This ring encloses the adjustable stops at the back of a swivel drive and carries the end cap. Setters pull ring and cap off together, by hand, without tools. Take z = 0 at the underside of the steel plate that it clips to. The plate is 3.6 mm thick and 20.7 mm in radius, but 21.1 in three sectors, 48 degrees wide, centred at 47, 167 and 287 degrees from x. A notch at -90 degrees is 1.5 wide and reaches in to 20.05 radius. The housing's face lies at z = -6.25, and a lug on it, 16 wide at 90 degrees, reaches 21 radius and stands up to the plate. Under the plate runs a skirt of 20.2 radius. The cap's rim sits at z = 10.8. Its spigot is 2.6 long and has 20.5 radius, with a snap bead of 21.1 whose upper edge is 0.95 below the rim. Inside, the stops need 19.1 radius. Shop air, -10 to 60 °C, some oil. 10,000 a year.

Pulling off by hand means a part that springs, so I use unfilled nylon with a wall of 1.2 mm. Three barbs, each 16 degrees wide, catch 0.5 mm under the plate's larger sectors. Their ramps stand at 40 degrees to the axis, so a straight pull opens them; I expect about 40 N, to be tested.

Nine small ribs rest on the plate's top and set the height. One more rib, 1.2 mm wide, drops into the notch, so the ring goes on in one position only.

The cap stands on three tabs, each 37 degrees wide, with open windows and one narrow post between them. A lip inside each tab reaches in to 20.6 mm radius, under which the cap's bead catches by 0.5 mm. The bead has no ramp there to match the barbs', so the cap stays on when the ring lets go.

The ring is injection-moulded with 0.7 degrees of draft. Shallow flutes above the barbs let the mould draw off their ramps.

CAD program (CadQuery, mm):

```python
"""Black ring. Snaps over the track ring, which is the brief's steel plate, and carries the cap on three tabs.
The plate's underside, z = 0 in the brief, is z = 16.5 here; the cap is toward +z in both."""

import math
import cadquery as cq

LEAD_IN = 0.3
MOULD_DRAFT = 0.6
TRACK_Z, TRACK_T = 16.5, 3.6
TRACK_R = 21.1
TRACK_TOP = TRACK_Z + TRACK_T
RING_R, RING_WALL, RING_DRAFT, RING_EDGE = 22.5, 1.2, 0.7, 0.4
RING_FRONT, RING_REAR, CAP_Z = 12.8, 24.4, 27.3
TAB_AT, TAB_ANGLE, TABS = 77, 37, 3  # angles from +x
INDEX_AT, INDEX_ANGLE, INDEX_ROUND = 118, 7, 0.7
SEATS_AT, SEAT_R, SEAT_W = (-12, 6, 24), 20.3, 1.2  # three ribs between each two tabs
BARB_AT, BARB_ANGLE, CATCH = 47, 16, 0.5
BARB_RAMP = 40  # from the axis: a hand pulls ring and cap off as one hood, with about 40 N
LIP_UNDER = 0.9  # ledge that holds the cap, below its rim
SPIGOT_R = 20.5


def polar(r, angle):
    return r * math.cos(math.radians(angle)), r * math.sin(math.radians(angle))


def slope(angle):
    return math.tan(math.radians(angle))


BARB_Z = TRACK_Z - CATCH / slope(BARB_RAMP) - 0.05


def revolved(*points, angle=360):
    """A round piece from (radius, z) corners, turned from +x."""
    return cq.Workplane("XZ").polyline(points).close().revolve(angle, (0, 0, 0), (0, 1, 0))


def turned(piece, angle):
    """The piece, turned about the ring's axis."""
    return piece.rotate((0, 0, 0), (0, 0, 1), angle)


def sector(inner, outer, start, end):
    """Part of a ring, between two angles, at the height of the windows."""
    middle = (start + end) / 2
    return (
        cq.Workplane("XY", origin=(0, 0, RING_REAR))
        .moveTo(*polar(inner, start))
        .lineTo(*polar(outer, start))
        .threePointArc(polar(outer, middle), polar(outer, end))
        .lineTo(*polar(inner, end))
        .threePointArc(polar(inner, middle), polar(inner, start))
        .close()
    )


def ring_bore(z):
    """The black ring's inside radius at the program's z."""
    return RING_R - RING_WALL - (z - RING_FRONT) * slope(RING_DRAFT)


def barb_relief():
    """Shallow flute that lets the mould draw off a barb's ramp."""
    inner, outer = TRACK_R - CATCH, ring_bore(BARB_Z) + 0.05
    ramp = BARB_Z + (outer - inner) / slope(BARB_RAMP)
    return revolved(
        (inner, BARB_Z),
        (outer, ramp),
        (outer + (CAP_Z - ramp) * slope(RING_DRAFT), CAP_Z),
        (inner - 0.3, CAP_Z),
        angle=BARB_ANGLE,
    )


front, rear = ring_bore(RING_FRONT), ring_bore(CAP_Z)
ring = revolved(
    (front + LEAD_IN, RING_FRONT),
    (RING_R - RING_EDGE, RING_FRONT),
    (RING_R, RING_FRONT + RING_EDGE),
    (rear + RING_WALL, CAP_Z),
    (rear, CAP_Z),
    (ring_bore(RING_FRONT + LEAD_IN), RING_FRONT + LEAD_IN),
)

# windows between the tabs and the index post
height = CAP_Z - RING_REAR
windows = cq.Workplane("XY", origin=(0, 0, RING_REAR)).circle(RING_R + 1).extrude(height)
for k in range(TABS):
    at = TAB_AT + k * 360 / TABS
    windows = windows.cut(sector(1, RING_R + 2, at - TAB_ANGLE / 2, at + TAB_ANGLE / 2).extrude(height))
windows = windows.cut(
    sector(1, RING_R + 2, INDEX_AT - INDEX_ANGLE / 2, INDEX_AT + INDEX_ANGLE / 2).extrude(height)
)
ring = ring.cut(windows)

post = cq.Vector(*polar(RING_R, INDEX_AT), (RING_REAR + CAP_Z) / 2)
ring = (
    ring.edges()
    .filter(lambda e: abs(e.Center().z - post.z) < 0.1
            and math.hypot(e.Center().x, e.Center().y) > RING_R - RING_WALL / 2)
    .sort(lambda e: (e.Center() - post).Length)[:2]
    .fillet(INDEX_ROUND)
)

# lips for the cap, barbs and seats for the track ring
wall, lip, barb = front + 0.3, SPIGOT_R + 0.1, TRACK_R - CATCH
cap_lip = revolved(
    (wall, CAP_Z - LIP_UNDER),
    (wall, CAP_Z),
    (lip + 0.3, CAP_Z),
    (lip, CAP_Z - 0.5),
    (lip, CAP_Z - LIP_UNDER),
    angle=TAB_ANGLE,
)
track_barb = revolved(
    (wall, BARB_Z - 2.4),
    (wall, TRACK_Z + 1),
    (barb, TRACK_Z + 1),
    (barb, BARB_Z - 0.5),
    angle=BARB_ANGLE,
)
relief = barb_relief()
for k in range(TABS):
    turn = k * 360 / TABS
    ring = ring.union(turned(cap_lip, TAB_AT - TAB_ANGLE / 2 + turn))
    ring = ring.union(turned(track_barb, BARB_AT - BARB_ANGLE / 2 + turn))
    ring = ring.cut(turned(relief, BARB_AT - BARB_ANGLE / 2 + turn))


def rib(end):
    """A seat rib on +x, from the windows' floor down to z = end, narrowing by the mould draft."""
    length = wall - SEAT_R + 0.2
    return (
        cq.Workplane(cq.Plane((0, 0, RING_REAR), (1, 0, 0), (0, 0, -1)))
        .center(SEAT_R + length / 2, 0)
        .rect(length, SEAT_W)
        .extrude(RING_REAR - end, taper=MOULD_DRAFT)
    )


seat = rib(TRACK_TOP)
for angle in SEATS_AT:
    for k in range(TABS):
        ring = ring.union(turned(seat, angle + k * 360 / TABS))
ring = ring.union(turned(rib(TRACK_Z), -90))

result = ring
```
